Design the worm for a tracker drive that must lock when the power is off. Its middle, x = 0, lies opposite the wheel's axis, 80 mm away.

The wheel is a right-handed helical gear: 62 teeth, module 2, 20 deg, pitch radius 62.1 mm, 32 mm wide. One turn of the worm moves it one tooth. At 2,200 N m on the wheel the thrust is 35 kN, either way.

Two tapered bearings, 25 x 52 x 22, have their inner rings between x = ±44 and ±66. The worm slides in through the 52 mm bearing bore. At the motor end a lip seal runs on 22 mm from x = 70 to 77. The gearmotor's shaft is 11.96 mm, reaches in to x = 38 and has a 4 mm key from x = 41 to 77, whose top is 7.5 mm from the axis. It brings 66 N m, or 115 if it stalls unlimited.

The shop has lathes but no tooth grinding.

With 35 kN on module 2 teeth, the load has to be shared. I make the thread an hourglass that wraps the wheel: its 25 mm throat spans four pitches. The tips grow from 39.8 mm in the middle to 42.4 at the throat's ends, which still passes the 52 mm bore. One start on a 36 mm pitch diameter leans 3.2 deg, well under the friction angle, so it locks.

The part is turned from tempered 42CrMo4. The flanks change their lean from turn to turn, so no form insert can cut the thread. A slim insert, with a tip under 0.8 mm, traces them on a CNC lathe; the root is nowhere narrower than 0.8 mm and no flank leans less than 15 deg, which lets it in. Then the thread is induction hardened and polished, since we cannot grind it. The thread runs out to a 30 mm neck at x = ±18, and the neck's ends are the shoulders for the bearings.

The motor's shaft enters a 12 mm bore, 44 mm deep, which saves a coupling's length. The keyway reaches 7.8 mm from the axis; its corners leave 4.4 mm of steel under the bearing and 2.9 mm under the seal. A wider room, 16.5 mm across, at the bottom of the bore takes the broach's chips.

CAD program (FreeCAD, mm):

```python
"""Worm, built along Z: z is the brief's x, from the same middle, with the motor's end up."""

import FreeCAD as App
import Part
from FreeCAD import Vector
from math import acos, atan, cos, degrees, pi, radians, sin, sqrt, tan

CENTRES = 80  # slewing axis to worm axis
LEAD_IN = 0.5  # chamfer on bores, spigots and shaft ends
SEAT_GRIP = 0.012  # on the diameter of a turning bearing seat, m5
BARREL_END = 70
MODULE = 2
WHEEL_TEETH = 62
PRESSURE_ANGLE = 20
WORM_BACKLASH = 0.06
WORM_PITCH_D = 2 * CENTRES - MODULE * WHEEL_TEETH
HELIX = round(degrees(atan(MODULE / WORM_PITCH_D)), 1)
WHEEL_R = MODULE * WHEEL_TEETH / cos(radians(HELIX)) / 2
WORM_THROAT, WORM_THREAD_END, WORM_NECK_D = 12.5, 18, 30  # half lengths of the hourglass and its run-out
WORM_TURNS, WORM_ROOT_W, WORM_RELIEF = 6, 0.8, 15  # least width of the root and least lean of a flank; the root has one diameter
WORM_BEARING = (25, 52, 22, 22, 18, 16)  # ISO 355 33205, for the 35 kN of thrust at holding torque
JOURNAL_D, BARREL_BORE, WORM_BEARING_WIDTH = WORM_BEARING[:3]
SPIGOT_L = 3.5
SHIM = (42, BARREL_BORE, 0.5)
CUP_END = BARREL_END - SPIGOT_L - SHIM[2]
WORM_SHOULDER = CUP_END - WORM_BEARING_WIDTH
JOURNAL_END, WORM_NOSE = 66, 78
WORM_SEAL = (22, 35, 7)  # DIN 3760
INPUT_D, INPUT_DEPTH, KEYWAY_TOP, CHIP_ROOM = 12, 44, 7.8, (16.5, 4)
KEY = (4, 4, 36)


def polar(r, angle):
    return r * cos(radians(angle)), r * sin(radians(angle))


def turned(edges):
    """Revolves a half section about Z."""
    return Part.Face(Part.Wire(edges)).revolve(Vector(0, 0, 0), Vector(0, 0, 1), 360)


def drilled(d, depth, mouth, point=140):
    """The room of a blind hole that runs down from z = 0, with its drill point and chamfer."""
    points = [(0, 1), (d / 2 + mouth, 1), (d / 2 + mouth, 0), (d / 2, -mouth),
              (d / 2, -depth), (0, -depth - d / 2 / tan(radians(point / 2))), (0, 1)]
    return turned(Part.makePolygon([Vector(r, 0, z) for r, z in points]).Edges)


WORM_TIP_R = WHEEL_R - MODULE  # of the throat, about the wheel's axis
WORM_ROOT = CENTRES - WHEEL_R - 1.25 * MODULE
WORM_CREST = CENTRES - sqrt(WORM_TIP_R ** 2 - WORM_THROAT ** 2)
WHEEL_BASE_R = WHEEL_R * cos(radians(PRESSURE_ANGLE))
TIP_ROLL = tan(acos(WHEEL_BASE_R / (WHEEL_R + 1.05 * MODULE)))  # the involute's roll angle just past the wheel's tip
BASE_ANGLE = (pi * MODULE / 2 + WORM_BACKLASH) / 2 / WHEEL_R + tan(radians(PRESSURE_ANGLE)) - radians(PRESSURE_ANGLE)  # half a tooth, on the base circle


def tooth_point(turns, side, roll):
    """A point on the involute of the wheel's tooth that lies so many turns from the worm's middle: its radius and z in the worm, and the flank's lean."""
    lean = roll - BASE_ANGLE - side * 2 * pi * turns / WHEEL_TEETH
    return CENTRES - WHEEL_BASE_R * (cos(lean) + roll * sin(lean)), side * WHEEL_BASE_R * (roll * cos(lean) - sin(lean)), lean


def enveloping_flank(turns, side, r):
    """The flank's z at radius r. It wraps the wheel's involute, so that each tooth bears along a line; past the tooth's tip, and where it would stand steeper, it leans by the relief."""
    relief, roll = radians(WORM_RELIEF), TIP_ROLL
    for _ in range(6):
        radius, z, lean = tooth_point(turns, side, roll)
        roll = min(TIP_ROLL, roll + max((radius - r) / (WHEEL_BASE_R * roll * cos(lean)), relief - lean))
    return z + side * (r - radius) * tan(relief)


def worm_flank(turns, side, r):
    """Toward the run-outs the idle outer flank gives way, so that the root keeps its width."""
    root = enveloping_flank(turns, 1, WORM_ROOT) - enveloping_flank(turns, -1, WORM_ROOT)
    return enveloping_flank(turns, side, r) + side * max(0, WORM_ROOT_W - root) * (side * turns > 0)


def groove_section(turns):
    """The groove in a plane through the worm's axis."""
    sides, feet, flanks = [], [], []
    for side in (-1, 1):
        tip = tooth_point(turns, side, TIP_ROLL)[0]
        points = [Vector(*polar(r, 360 * turns), worm_flank(turns, side, r)) for r in (WORM_ROOT, *(tip + 0.6 * MODULE * k for k in range(5)))]
        flank = Part.BSplineCurve()
        flank.interpolate(Points=points[1:], Parameters=[0.0, 1.0, 2.0, 3.0, 4.0])
        sides.append(points)
        feet.append(Part.makeLine(points[0], points[1]))
        flanks.append(flank.toShape())
    root = Part.makeLine(sides[0][0], sides[1][0])
    top = Part.makeLine(sides[1][-1], sides[0][-1])
    return Part.Wire([root, feet[1], flanks[1], top, flanks[0], feet[0]])


def worm_groove():
    """The right-handed groove, lofted half a turn at a time."""
    faces = [Part.Face(groove_section(end * WORM_TURNS / 2)) for end in (-1, 1)]
    for k in range(-WORM_TURNS, WORM_TURNS):
        faces += Part.makeLoft([groove_section((k + i / 12) / 2) for i in range(13)], False, False, False, 8).Faces
    skin = Part.makeCompound(faces)
    skin.sewShape()
    groove = Part.makeSolid(skin.Shells[0])
    if not groove.isValid():
        groove.fix(1e-7, 1e-7, 1e-7)
    return groove


def make_worm():
    neck, journal, nose, floor = WORM_NECK_D / 2, (JOURNAL_D + SEAT_GRIP) / 2, WORM_SEAL[0] / 2, WORM_NOSE - INPUT_DEPTH
    throat = Part.Arc(Vector(WORM_CREST, 0, -WORM_THROAT), Vector(CENTRES - WORM_TIP_R, 0, 0), Vector(WORM_CREST, 0, WORM_THROAT))
    points = [(WORM_CREST, WORM_THROAT), (neck, WORM_THREAD_END), (neck, WORM_SHOULDER), (journal, WORM_SHOULDER), (journal, JOURNAL_END - LEAD_IN), (journal - LEAD_IN, JOURNAL_END),
              (nose, JOURNAL_END), (nose, WORM_NOSE - LEAD_IN), (nose - LEAD_IN, WORM_NOSE), (0, WORM_NOSE), (0, -JOURNAL_END), (journal - LEAD_IN, -JOURNAL_END),
              (journal, LEAD_IN - JOURNAL_END), (journal, -WORM_SHOULDER), (neck, -WORM_SHOULDER), (neck, -WORM_THREAD_END), (WORM_CREST, -WORM_THROAT)]
    worm = turned([throat.toShape()] + Part.makePolygon([Vector(r, 0, z) for r, z in points]).Edges)
    worm = worm.cut(worm_groove())
    # Input bore with its keyway and the broach's chip room
    worm = worm.cut(drilled(INPUT_D, INPUT_DEPTH, mouth=LEAD_IN).translated(Vector(0, 0, WORM_NOSE)))
    worm = worm.cut(Part.makeCylinder(CHIP_ROOM[0] / 2, CHIP_ROOM[1], Vector(0, 0, floor)))
    return worm.cut(Part.makeBox(KEYWAY_TOP, KEY[0], INPUT_DEPTH, Vector(0, -KEY[0] / 2, floor + 2)))


result = make_worm()
Part.show(result)
```
